Inside a microplate shaker, a crank pin drives this part round a 4 mm circle at up to 1,200 rpm, and it carries the tray without turning itself. Heights count from its underside: a ball bearing in the middle, 22 mm across, fills the height from 1 to 8 mm and holds the part down by the outer 1.5 mm of its lower face; three rubber cups, made for 20 mm seats and 6.5 mm high, enter from below at 39 mm radius, 120° apart, and hold it up; three M3 standoffs with 6 mm studs stand at 8 mm height, at 15 mm radius in the same directions. At top speed 12.3 N circles with the pin and 0.38 N·m tips the part, a hand pressing a plate in can put 40 N on one cup, every gram adds to the shaking force at 31.6 m/s², and the closed case leaves 53 mm around the centre, but 40 mm opposite one of the cups; we build 3,000 a year.

Every gram here shakes the unit, so the part is a three-armed star in 8 mm aluminium 6061-T6, about 34 g. In steel it would weigh 99 g and add 0.065 kg × 31.6 m/s² = 2.1 N at top speed.

The outline is laser-cut, with 2 mm inside corners, and the seats are milled. The middle one is then bored to 21.985 mm, a press fit: the load runs round the bearing's outer ring at every turn, and a loose ring would creep. It is open from above, over a 1 mm ledge, so the bearing holds the carrier down. The cup seats open from below under 1.5 mm of metal, so the cups hold it up.

Walls are 5 mm round the bearing and 3 mm round the cups. The arms are 12 mm wide. With 40 N on a cup, the section beside the M3 hole bends with 40 × 24 = 960 N·mm. At 9 × 8 mm that is 10 MPa, which is little for this alloy.

The part in CadQuery (millimetres):

```python
"""Carrier."""

import math

import cadquery as cq

IDLERS = [(39 * math.cos(math.radians(a)), 39 * math.sin(math.radians(a))) for a in (90, 210, 330)]
BIG, SMALL = (8, 22, 7), (5, 16, 5)  # bearings 608 and 625: bore, outside, width
BIG_SEAT = BIG[1] - 0.015
CUP_SEAT = 20
CUP_H = 6.5
CARRIER_T = 8
LEDGE = 1.5
STANDOFFS = [(15 * math.cos(math.radians(a)), 15 * math.sin(math.radians(a))) for a in (90, 210, 330)]


def carrier_blank():
    arm = (
        cq.Workplane("XY")
        .rect(12, IDLERS[0][1], centered=(True, False))
        .extrude(CARRIER_T)
        .union(cq.Workplane("XY").center(0, IDLERS[0][1]).circle(CUP_SEAT / 2 + 3).extrude(CARRIER_T))
    )
    blank = cq.Workplane("XY").circle(BIG[1] / 2 + 5).extrude(CARRIER_T)
    for angle in (0, 120, 240):
        blank = blank.union(arm.rotate((0, 0, 0), (0, 0, 1), angle))
    # rounds the inside corners, where the arms meet the hub and the cups
    return (
        blank.edges("|Z")
        .filter(lambda e: math.hypot(e.Center().x, e.Center().y) < 30)
        .fillet(2)
    )


carrier = (
    carrier_blank()
    # the hub's bearing holds the carrier down
    .copyWorkplane(cq.Workplane("XY", origin=(0, 0, CARRIER_T)))
    .pushPoints([(0, 0)])
    .cboreHole(BIG[1] - 2 * LEDGE, BIG_SEAT, BIG[2])
    # the idlers' cups hold it up
    .pushPoints(IDLERS)
    .hole(SMALL[1] - 2 * LEDGE)
    .pushPoints(STANDOFFS)
    .hole(3)  # M3
    .cut(cq.Workplane("XY").pushPoints(IDLERS).circle(CUP_SEAT / 2).extrude(CUP_H))
)

result = carrier
```
